The outer skin of a round indoor robot must lift off upward in one piece with the load platform. Heights are from the floor, x is rearward from the axis, in mm. Inside are round plates of 245.5 radius at 205, 338 and 775. Below, a 500 mm skirt ends at 133, and a rub strip of 251 inner radius hides the joint up to 143. The platform, of 247.85 radius, lies at 855; ahead of x = -97 it slopes up to 915 at x = -167, and its own front closes x = -200.

The bay from 342 to 775 is open ahead of x = -20 and, up to 738, behind 125. A scanner looks forward through 266 to 296, as far back as x = -40. A grille covers 144 to 297 over 120 degrees behind. The frame carries the payload; the skin takes knocks and 100 N pushes. 200 a year.

At 200 a year a mould this size doesn't pay, so the shell is one 2 mm sheet of 5052, laser-cut flat, rolled to 500 mm and butt-welded. Its inside clears the plates by 2.5 mm.

The seam lies at the right side, x = 0, where the metal runs unbroken from 136 to 855. The large openings keep their scrap on bridges until the drum has been rolled and welded; otherwise the narrow bands would roll unevenly.

The lower edge, at 136, hides behind the rub strip. The grille's opening is smaller than the grille, 154 to 285.5, which leaves a closed hoop 18 mm high beneath it and room for six flush M3 nuts.

The pillars flare into the bands with radii of 100 mm in front, above and below, and 120 behind, above, which spread the stress of a push at the top. The rear lower corners are square, and are the place to watch. The upper edge follows the platform, to be welded to it and ground flush.

The model, in build123d:

```python
"""Body shell."""

import math
from build123d import *

def polar(r, degrees):
    return r * math.cos(math.radians(degrees)), r * math.sin(math.radians(degrees))


FLUSH_NUT_D = 4.4
R, SKIN_T = 250, 2
R_IN = R - SKIN_T
DECK_Z = 342
BROW_Z = 775
TOP_Z = 855
WEDGE_Z = 915
SHELL_Z = 136
SEAM_AT, SEAM = 90, 0.05  # degrees: where the butt weld lies, and its gap
ROLLED = (SEAM_AT + SEAM / 2, SEAM_AT + 360 - SEAM / 2)
PILLAR_X, WALL_X = -20, 125
FRONT_FLARE, REAR_FLARE, REAR_RIM_Z = 100, 120, 738
WEDGE_FOOT_X, WEDGE_RIDGE_X, WEDGE_FRONT_X = -97, -167, -200
PLATFORM_T = 3
SLOT_Z, SLOT_X = (266, 296), -40
OPENING_Z, OPENING_HALF = (154, 285.5), 57.7  # the grille laps over this opening
GRILLE_SCREW_AT, GRILLE_SCREW_Z = (-58.6, 0, 58.6), (148, 291.5)


def sector(inner, outer, start, end):
    with BuildSketch() as band:
        with BuildLine():
            CenterArc((0, 0), outer, 0, end - start)
            CenterArc((0, 0), inner, 0, end - start)
            Line((inner, 0), (outer, 0))
            Line(polar(inner, end - start), polar(outer, end - start))
        make_face()
    return Rot(0, 0, start) * band.sketch


def radial(degrees, r, z):
    """A place on the drum, with z pointing outward."""
    return Location((*polar(r, degrees), z), degrees) * Rot(0, 90, 0)


GRILLE_SCREWS = [radial(a, R, z) for a in GRILLE_SCREW_AT for z in GRILLE_SCREW_Z]

# The big openings keep their scrap on bridges until the drum is rolled, welded and rolled round again; the seam is ground flush on both faces. Cut at once here
front, rear, nose = PILLAR_X - FRONT_FLARE, WALL_X + REAR_FLARE, (WEDGE_FRONT_X + PLATFORM_T) * R / R_IN
with BuildPart() as drum:
    extrude(Pos(0, 0, SHELL_Z) * sector(R - 20, R, *ROLLED), WEDGE_Z - SHELL_Z, dir=(0, 0, 1))
    with BuildSketch(Plane.XZ):
        with BuildLine():  # the open front, the wedge and the platform's level
            Line((-R - 1, DECK_Z), (front, DECK_Z))
            RadiusArc((front, DECK_Z), (PILLAR_X, DECK_Z + FRONT_FLARE), -FRONT_FLARE)
            Line((PILLAR_X, DECK_Z + FRONT_FLARE), (PILLAR_X, BROW_Z - FRONT_FLARE))
            RadiusArc((PILLAR_X, BROW_Z - FRONT_FLARE), (front, BROW_Z), -FRONT_FLARE)
            Polyline((front, BROW_Z), (nose, BROW_Z), (nose, WEDGE_Z + 1), (-R - 1, WEDGE_Z + 1), (-R - 1, DECK_Z))
        make_face()
        Polygon((WEDGE_RIDGE_X, WEDGE_Z), (WEDGE_FOOT_X, TOP_Z), (R + 1, TOP_Z), (R + 1, WEDGE_Z), align=None)
        with BuildLine():  # the open back
            Polyline((rear, REAR_RIM_Z), (R + 1, REAR_RIM_Z), (R + 1, DECK_Z), (WALL_X, DECK_Z), (WALL_X, REAR_RIM_Z - REAR_FLARE))
            RadiusArc((WALL_X, REAR_RIM_Z - REAR_FLARE), (rear, REAR_RIM_Z), REAR_FLARE)
        make_face()
        with Locations((SLOT_X, SLOT_Z[0])):  # lidar slot
            Rectangle(R, SLOT_Z[1] - SLOT_Z[0], align=(Align.MAX, Align.MIN))
        with Locations((polar(R, OPENING_HALF)[0], OPENING_Z[0])):  # opening behind the grille; the hoop under it stays closed
            Rectangle(R, OPENING_Z[1] - OPENING_Z[0], align=Align.MIN)
    extrude(amount=R + 1, both=True, mode=Mode.SUBTRACT)
    with Locations(*GRILLE_SCREWS):
        Cylinder(FLUSH_NUT_D / 2, 4 * SKIN_T, rotation=(0, 0, 45), mode=Mode.SUBTRACT)
skin = drum.faces().sort_by(SortBy.AREA)[-1]
with BuildPart() as shell:
    add(Solid.thicken(Shell(skin.split(Plane.YZ.offset(SLOT_X), Keep.ALL)), -SKIN_T), clean=False)

result = shell.part
```
